Please design the top half of a 16 g toy quadcopter's body, 200,000 a year. Heights are from the feet, x and y from the centre.

- Lower shell: meets yours at z 8.3; waist 20.6, flanks hollow at radius 16.3. At each pod it has a spring loop, inner radius 5.5 about the shaft, with a window ±19° wide up to z 9.8.
- Motors: 6 mm cans at x, y = ±16.5, tops at z 14.1, to be held firmly. A 3.1 mm propeller hub turns above each; blades pass at z 17.2 and higher.
- Guards: two prongs per pod, radii 3.06 to 4.58, 4.5° to 33° each side of outward, z 12.9 down to 8.45, barbs widest at 9.3.
- Board: top at z 11.6, with parts up to z 15.5 within 9 mm of the centre. Screws, 1.2 mm, rise at x, y = ±9.9 to z 14.2.
- On -x: switch lever at z 10.1, 1.3 wide, 1.5 travel; 2.0 mm charging plug at z 13.05.

This shell locates almost everything, so I mould it in ABS with 0.95 mm walls and pull the inside features toward the seam. The crown is a shallow dome of 49 mm radius, topping out at 17.6 mm over the centre and falling away under the blades.

Each can presses into a 5.96 mm seat, 2.8 mm long, under a roof with a 3.7 mm hole for the hub. On the pod's outer side a tapered slot takes the guard's prongs. It narrows to a ledge each side at z 9.55, and the barbs catch below. A web between the prongs stiffens the slot's outer wall. Outside that wall a ramped barb reaches 5.75 mm radius, so the lower shell's loop catches by 0.25 mm.

Four bosses, tied to the arm walls, stand on the board with 0.95 mm pilot holes. The lever sweeps 2.8 mm in a 3.4 mm notch open at the seam. The 2.4 mm plug hole is the one feature that needs a slide.

The model, in CadQuery:

```python
"""Upper shell."""

import math
import cadquery as cq

SHAFT_PITCH = 33
POD_REACH = SHAFT_PITCH / math.sqrt(2)
SEAM_Z = 8.3
WALL = 0.95
DRAFT, SHUT_OFF = 0.7, 3
WAIST, FLANK_R = 20.6, 16.3
FLANK_CENTRE = WAIST / 2 + FLANK_R
ARM_END = 22
CROWN_Z, CROWN_R = 17.6, 49
TUMBLEHOME_R, SHOULDER_R = 42, 2.1
MOTOR_L = 12
MOTOR_Z = 2.1
MOTOR_TOP = MOTOR_Z + MOTOR_L
RING_R, RING_TOP = 4.25, 12.9
COLLAR_R, COLLAR_TOP, COLLAR_HOLE, POD_EDGE_R = 3.55, 15.05, 3.7, 0.3
SEAT_D, SEAT_L = 5.96, 2.8  # light press on the 6 mm motor can
BORE_D, LEAD_IN = 6.06, 0.3
WINDOW_W, WINDOW_ANGLES = 1.2, (60, 130, -130, -60)
MOUNT_R, MOUNT_HALF = 5.45, 45
CHEEK_R, CHEEK_HALF, CHEEK_ANGLE = 4.2, 3.6, 37
POCKET_R0, POCKET_R1, POCKET_HALF = 2.78, 4.65, 33.8  # the curved slot for a guard's stem, open to the motor's can
POCKET_TAPER, POCKET_LEAD_IN, LEDGE_Z, LEDGE_HALF = 5, 0.2, 9.55, 29  # it narrows toward a ledge on each side
WEB_ROWS = [(LEDGE_Z, 13), (12.3, 5)]  # height and half angle of the web that stiffens the slot's wall, between the stem's prongs
LEDGE_R = POCKET_R1 - (RING_TOP - LEDGE_Z) * math.tan(math.radians(POCKET_TAPER))
BARB_R, BARB_HALF, BARB_TOP, BARB_LAND = MOUNT_R + 0.3, 16.5, 9.75, 0.3
BOARD_Z, BOARD_T = 10.8, 0.8
BOARD_TOP = BOARD_Z + BOARD_T
SCREW_REACH = 14
SCREW_D = 1.2
BOSS_D, PILOT_D, PILOT_TOP = 2.85, 0.95, 14.7
SWITCH_SIZE = (2.6, 6.7, 1.4)
LEVER_Z = BOARD_Z - SWITCH_SIZE[2] / 2
LEVER_GAP_W, LEVER_GAP_H = 3.4, 1.5
SOCKET_FACE, SOCKET_SIZE = -8.4, (5, 3.6, 2.9)
PLUG_HOLE_D = 2.4
PLUG_Z = BOARD_TOP + SOCKET_SIZE[2] / 2


def pods(part, reach=POD_REACH, start=45):
    """The part at the four places on the diagonals, each with its +x outward."""
    return cq.Workplane("XY").polarArray(reach, start, 360, 4).eachpoint(lambda loc: part.val().moved(loc))


def polar(r, angle):
    return r * math.cos(math.radians(angle)), r * math.sin(math.radians(angle))


def lean(height, angle=DRAFT):
    return height * math.tan(math.radians(angle))


def turned(*profile, round_at=(), radius=POD_EDGE_R):
    """A profile of (r, z) points revolved about z; round_at lists the corners to round."""
    section = cq.Sketch().polygon([*profile, profile[0]])
    for k in round_at:
        section = section.vertices(cq.selectors.NearestToPointSelector((*profile[k], 0))).fillet(radius).reset()
    part = cq.Workplane("XZ").placeSketch(section).revolve(360, (0, 0, 0), (0, 1, 0))
    return part.rotate((0, 0, 0), (0, 0, 1), 170)


def sector(r0, r1, half, z0, z1, draft=DRAFT):
    """A piece of a ring, half degrees to each side of +x, that narrows from z0 toward z1."""
    return (
        cq.Workplane("XY", origin=(0, 0, z0))
        .moveTo(*polar(r0, -half))
        .lineTo(*polar(r1, -half))
        .threePointArc((r1, 0), polar(r1, half))
        .lineTo(*polar(r0, half))
        .threePointArc((r0, 0), polar(r0, -half))
        .close()
        .extrude(z1 - z0, taper=draft)
    )


def wedge(half, z0, z1, draft=DRAFT):
    """What trims a ring of a pod to half degrees each side, with draft."""
    return sector(COLLAR_HOLE / 2, 2 * RING_R, half, z0, z1, draft)


def fan(*rows):
    """A wedge about a pod's axis through rows of a height and the angles of its two sides."""
    wires = []
    for z, start, end in rows:
        corners = [polar(1, start), polar(2 * RING_R, start), polar(2 * RING_R, end), polar(1, end)]
        wires.append(cq.Wire.makePolygon([cq.Vector(x, y, z) for x, y in corners], close=True))
    return cq.Workplane(obj=cq.Solid.makeLoft(wires, True))


def canopy(inset=0.0):
    """The star-shaped upper body: a spherical crown, four hollow flanks that lean in, and round shoulders."""
    crown_r, flank_r = CROWN_R - inset, TUMBLEHOME_R - inset
    rim_z = CROWN_Z - CROWN_R + math.sqrt(crown_r**2 - ARM_END**2)
    upright_z, base_z = SEAM_Z - 1, SEAM_Z - inset
    flank = lambda z: (FLANK_R + TUMBLEHOME_R - math.sqrt(flank_r**2 - (z - upright_z) ** 2), z)
    scoop = (
        cq.Workplane("XZ")
        .moveTo(*flank(upright_z))
        .threePointArc(flank(RING_TOP), flank(CROWN_Z + 1))
        .lineTo(0, CROWN_Z + 1)
        .lineTo(0, upright_z)
        .close()
        .revolve(360, (0, 0, 0), (0, 1, 0))
    )
    body = (
        cq.Workplane("YZ")
        .moveTo(0, CROWN_Z - inset)
        .radiusArc((ARM_END, rim_z), crown_r)
        .lineTo(ARM_END, base_z)
        .lineTo(0, base_z)
        .close()
        .revolve(360, (0, 0, 0), (0, 1, 0))
        .cut(pods(scoop, FLANK_CENTRE, start=0))
    )
    # the crown meets the flanks in free curves, the arms' ends in circles
    return body.faces("%SPHERE").edges("not %CIRCLE").fillet(SHOULDER_R - inset)


def barb_trim():
    return wedge(BARB_HALF, SEAM_Z, BARB_TOP, SHUT_OFF)


def stem_pocket():
    """The slot for a guard's stem, from the collar's roof down to the ledges, with a lead-in."""
    mouth, top = POCKET_R1 + POCKET_LEAD_IN, COLLAR_TOP + 0.5
    ring = turned((POCKET_R0 - lean(top - MOTOR_TOP, SHUT_OFF), top), (POCKET_R0, MOTOR_TOP), (SEAT_D / 2 + 0.05, LEDGE_Z), (LEDGE_R, LEDGE_Z),
                  (POCKET_R1, RING_TOP - POCKET_LEAD_IN), (mouth, RING_TOP), (mouth, top))
    sides = [(LEDGE_Z, LEDGE_HALF), (RING_TOP, POCKET_HALF), (top, POCKET_HALF + 0.6)]
    slot, web = (fan(*[(z, -half, half) for z, half in rows]) for rows in (sides, WEB_ROWS))
    return ring.intersect(slot).cut(web)


def ledge_core():
    """The room under the ledges, in which the barbs of a guard's stem catch."""
    return sector(COLLAR_HOLE / 2, LEDGE_R + 0.05, POCKET_HALF + 0.5, SEAM_Z, LEDGE_Z)


def upper_pod():
    """Ring and collar round a motor's top, with the mount for a guard and the barb for a clip."""
    ring_top_r, collar_top_r = RING_R - lean(RING_TOP - SEAM_Z), COLLAR_R - lean(COLLAR_TOP - RING_TOP)
    cheek = sector(COLLAR_R - 0.4, CHEEK_R, CHEEK_HALF, RING_TOP - 0.5, COLLAR_TOP - 0.1)
    barb = turned((POCKET_R1, SEAM_Z), (MOUNT_R, SEAM_Z), (BARB_R, BARB_TOP - BARB_LAND), (BARB_R, BARB_TOP), (POCKET_R1, BARB_TOP)).intersect(barb_trim())
    pod = turned((0, SEAM_Z), (RING_R, SEAM_Z), (ring_top_r, RING_TOP), (COLLAR_R, RING_TOP), (collar_top_r, COLLAR_TOP), (0, COLLAR_TOP), round_at=(2, 4))
    pod = pod.union(sector(COLLAR_R - 0.4, MOUNT_R, MOUNT_HALF, SEAM_Z, RING_TOP))
    for side in (1, -1):
        pod = pod.union(cheek.rotate((0, 0, 0), (0, 0, 1), side * CHEEK_ANGLE))
    return pod.union(barb).cut(stem_pocket()).cut(ledge_core())


def upper_bore():
    """The motor's seat, with a lead-in, and the hole for the propeller's hub."""
    seat_z = MOTOR_TOP - SEAT_L
    mouth = BORE_D / 2 + lean(seat_z - SEAM_Z)
    return turned((0, SEAM_Z), (mouth + LEAD_IN / 2, SEAM_Z), (mouth, SEAM_Z + LEAD_IN), (BORE_D / 2, seat_z - LEAD_IN), (SEAT_D / 2, seat_z),
                  (SEAT_D / 2, MOTOR_TOP), (COLLAR_HOLE / 2, MOTOR_TOP), (COLLAR_HOLE / 2 + lean(WALL), COLLAR_TOP), (0, COLLAR_TOP))


def window_cores():
    """Four grooves up the motor's bore; above the ring they break through the collar as windows."""
    height, start = MOTOR_TOP - SEAM_Z, COLLAR_HOLE / 2 + 0.2
    foot = WINDOW_W / 2 + lean(height)
    front = (
        cq.Workplane("YZ")
        .polyline([(-foot, SEAM_Z), (foot, SEAM_Z), (WINDOW_W / 2, MOTOR_TOP), (-WINDOW_W / 2, MOTOR_TOP)])
        .close()
        .extrude(RING_R)
    )
    groove = (
        cq.Workplane("XZ")
        .polyline([(start, SEAM_Z), (COLLAR_R + 0.15, SEAM_Z), (COLLAR_R + 0.09, RING_TOP - 0.2), (COLLAR_R + 0.01, MOTOR_TOP), (start, MOTOR_TOP)])
        .close()
        .extrude(WINDOW_W, both=True)
        .intersect(front)
    )
    return [groove.rotate((0, 0, 0), (0, 0, 1), angle) for angle in WINDOW_ANGLES]


def lever_notch():
    """The notch in the rim through which the switch lever stands out."""
    top = LEVER_Z + LEVER_GAP_H / 2
    foot = LEVER_GAP_W / 2 + lean(top - SEAM_Z, SHUT_OFF)
    return (
        cq.Workplane("YZ")
        .workplane(offset=-WAIST / 2 + 2 * WALL)
        .polyline([(-foot, SEAM_Z), (foot, SEAM_Z), (LEVER_GAP_W / 2, top), (-LEVER_GAP_W / 2, top)])
        .close()
        .extrude(-4 * WALL)
        .edges("|X and >Z")
        .fillet(POD_EDGE_R)
    )


def plug_hole(length=4 * WALL):
    """The hole through which the charging plug reaches its socket."""
    r = PLUG_HOLE_D / 2
    return cq.Workplane(obj=cq.Solid.makeCone(r, r + lean(length, 1), length, cq.Vector(SOCKET_FACE, 0, PLUG_Z), cq.Vector(-1, 0, 0)))


# each tied to both walls of its arm
boss_h = CROWN_Z - BOARD_TOP
spread = lean(boss_h)
rib = (
    cq.Workplane("XY", origin=(0, 0, BOARD_TOP))
    .rect(WALL, 2 * BOSS_D)
    .workplane(offset=boss_h)
    .rect(WALL + 2 * spread, 2 * BOSS_D + 2 * spread)
    .loft(ruled=True)
)
post = cq.Solid.makeCone(BOSS_D / 2, BOSS_D / 2 + spread, boss_h, cq.Vector(0, 0, BOARD_TOP))
bosses = canopy(WALL / 2).intersect(pods(rib.union(cq.Workplane(obj=post)), SCREW_REACH))

pilot = turned((0, BOARD_TOP), (SCREW_D / 2 + 0.05, BOARD_TOP), (PILOT_D / 2, BOARD_TOP + LEAD_IN), (PILOT_D / 2, PILOT_TOP), (0, PILOT_TOP))
pod, bore = upper_pod(), upper_bore()
for core in window_cores():
    bore = bore.union(core)

shell = (
    canopy()
    .union(pods(pod))
    .cut(canopy(WALL))
    .union(bosses)
    .cut(pods(bore))
    .cut(pods(pilot, SCREW_REACH))
    .cut(lever_notch())
    .cut(plug_hole())
)

result = shell
```
